This piece holds the wound stator of a small speed generator at the rear of a servo motor. Datum: its seat on the rear shield, measured rearward; angles as seen from the motor's front.
- Rear shield: flat seat 93 mm across, locating bore 66 mm and 2 mm deep, three M4 threads on an 83 mm circle at 30, 150 and 270 degrees.
- Stator sheets: 58 mm across, from 2 to 12 mm, glued in. A round tab 5.9 mm wide at 28.5 mm radius, at 220 degrees, sets their angle, and their leads leave there.
- A shield plate and circuit board bolt on at 16.5 mm with three M3 on a 65 mm circle at 60, 180 and 300 degrees.
- The stator must turn 8 degrees either way for timing, then stay put.
- It must not short the stator's magnetic field.
- 2,000 a year.

The sheets must stay on the shaft's axis while they are turned for timing. A pilot of 65.96 mm in the shield's 66 mm bore does that, and three 4.5 mm slots, each 16 degrees long between centres, give the 8 degrees either way. M4 screws through the 3 mm flange then clamp it.

Aluminium leaves the magnetic field alone. I turn the carrier from 6061-T6 tube, since most of its middle is empty.

The sheets sit in a 58.1 mm bore against a ledge at 2 mm, where the bore narrows to 55. The barrel is 72 mm outside, so its wall is about 7 mm, and the M3 threads on the 65 mm circle stand in the middle of it. The barrel also leaves the M4 washers 1 mm of room.

At 220 degrees a 6 mm keyway takes the sheets' tab. Above it a slot of the same width, 4.5 mm deep, lets the leads out under the shield plate.

The part in build123d (millimetres):

```python
"""Tacho carrier. Turning it in its slots trims the timing; z = 0 rests on the rear shield, and z points to the motor's front, so rearward is -z."""

import math
from build123d import *

FLANGE_T = 15
CLEAR = {3: 3.4, 4: 4.5, 5: 5.5, 6: 6.6}  # ISO 273 clearance holes
PITCH = {3: 0.5, 4: 0.7, 5: 0.8, 6: 1, 8: 1.25}
LEAD_IN = 0.5
FIT = 0.04
BOND_PLAY = 0.1
HOUSING_L = 314
SEAT_Z = -14
SEAT_D = 93
SEAT_PILOT_D = 66
SEAT_PILOT_L = 2
CARRIER_D, CARRIER_L, CARRIER_FLANGE_T, CARRIER_BORE, CARRIER_PCD, CARRIER_TURN, TIMING_ARC = 72, 16.5, 3, 55, 83, 30, 16
TACHO_D = 58
TACHO_L = 10
TACHO_X = -355
LEAD_SLOT_W = 6
TACHO_LEAD_ANGLE = 220  # a tooth stands here, so that the flat top of each phase's voltage lies midway between two Hall edges
TACHO_TAB_R = 28.5  # the sheets' round tab sits in a keyway under the slot for the lead, which clocks the coils to the Hall switches
BOARD_PCD = 65
BOARD_TURN = 60
BOARD_THREAD_L = 7
BOARD_DRILL_L = 9
JOINT_X = -FLANGE_T - HOUSING_L
CARRIER_X = JOINT_X + SEAT_Z
BASE = (Align.CENTER, Align.CENTER, Align.MIN)


def tan(angle):
    return math.tan(math.radians(angle))


def polar(r, angle):
    return r * math.cos(math.radians(angle)), r * math.sin(math.radians(angle))


def spots(pcd, angles, z=0):
    return [(*polar(pcd / 2, a), z) for a in angles]


def evenly(count, first=0):
    return [first + 360 * k / count for k in range(count)]


def chamfered(corners):
    """The points of an outline whose corners are (r, z) or (r, z, chamfer)."""
    points = []
    for k, (r, z, *size) in enumerate(corners):
        if not size:
            points.append((r, z))
            continue
        for other in (corners[k - 1], corners[(k + 1) % len(corners)]):
            share = size[0] / math.hypot(other[0] - r, other[1] - z)
            points.append((r + (other[0] - r) * share, z + (other[1] - z) * share))
    return points


def outline(corners, plane=Plane.XY):
    """A sketch whose corners are (x, y) or (x, y, radius)."""
    with BuildSketch(plane) as sketch:
        Polygon(*[c[:2] for c in corners], align=None)
        for radius in {c[2] for c in corners if len(c) > 2}:
            wanted = [c[:2] for c in corners if c[2:] == (radius,)]
            fillet([v for v in sketch.vertices() if any(math.dist((v.X, v.Y), w) < 1e-4 for w in wanted)], radius)
    return sketch.sketch


def turned(corners):
    """The half section of a turned piece."""
    return outline(chamfered(corners), Plane.XZ)


def arc_slot(pcd, start, end, wide):
    with BuildSketch() as slot:
        with BuildLine(mode=Mode.PRIVATE) as path:
            CenterArc((0, 0), pcd / 2, start, end - start)
        SlotArc(path.wire(), wide)
    return slot.sketch


def blind_hole(d, depth, thread=0, thread_l=0):
    """A drilled hole from z = 0 downward, with its point; a thread stands at its major diameter."""
    mouth = [(thread / 2, 0), (thread / 2, -thread_l), (d / 2, -thread_l)] if thread else [(d / 2, 0)]
    with BuildPart() as hole:
        revolve(turned([(0, 0), *mouth, (d / 2, -depth), (0, -depth - d / 2 / tan(59))]), Axis.Z)
    return hole.part


def tapped(thread, thread_l, depth):
    return blind_hole(thread - PITCH[thread], depth, thread, thread_l)


TACHO_SEAT_Z = TACHO_X + TACHO_L - CARRIER_X
CARRIER = [(CARRIER_BORE / 2, SEAT_PILOT_L - 0.3), ((SEAT_PILOT_D - FIT) / 2, SEAT_PILOT_L - 0.3, LEAD_IN), ((SEAT_PILOT_D - FIT) / 2, 0), (SEAT_D / 2, 0, LEAD_IN), (SEAT_D / 2, -CARRIER_FLANGE_T),
           (CARRIER_D / 2, -CARRIER_FLANGE_T), (CARRIER_D / 2, -CARRIER_L, 0.3), ((TACHO_D + BOND_PLAY) / 2, -CARRIER_L, LEAD_IN), ((TACHO_D + BOND_PLAY) / 2, TACHO_SEAT_Z), (CARRIER_BORE / 2, TACHO_SEAT_Z)]
LEAD_SLOT_DEPTH = CARRIER_L + TACHO_SEAT_Z - TACHO_L

with BuildPart() as carrier:
    revolve(turned(CARRIER), Axis.Z)
    for angle in evenly(3, CARRIER_TURN):
        extrude(arc_slot(CARRIER_PCD, angle - TIMING_ARC / 2, angle + TIMING_ARC / 2, CLEAR[4]), CARRIER_FLANGE_T, (0, 0, -1), mode=Mode.SUBTRACT)
    with Locations(*[Location(p, (180, 0, 0)) for p in spots(BOARD_PCD, evenly(3, BOARD_TURN), -CARRIER_L)]):
        add(tapped(3, BOARD_THREAD_L, BOARD_DRILL_L), mode=Mode.SUBTRACT)
    with Locations((0, 0, -CARRIER_L)), PolarLocations(BOARD_PCD / 2, 1, TACHO_LEAD_ANGLE):
        Box(CARRIER_D - CARRIER_BORE, LEAD_SLOT_W, LEAD_SLOT_DEPTH, align=BASE, mode=Mode.SUBTRACT)
    with BuildSketch(Plane.XY.offset(TACHO_SEAT_Z)):
        SlotCenterPoint(polar(TACHO_TAB_R - LEAD_SLOT_W, TACHO_LEAD_ANGLE), polar(TACHO_TAB_R, TACHO_LEAD_ANGLE), LEAD_SLOT_W)
    extrude(amount=-CARRIER_L - TACHO_SEAT_Z, mode=Mode.SUBTRACT)

result = carrier.part
```
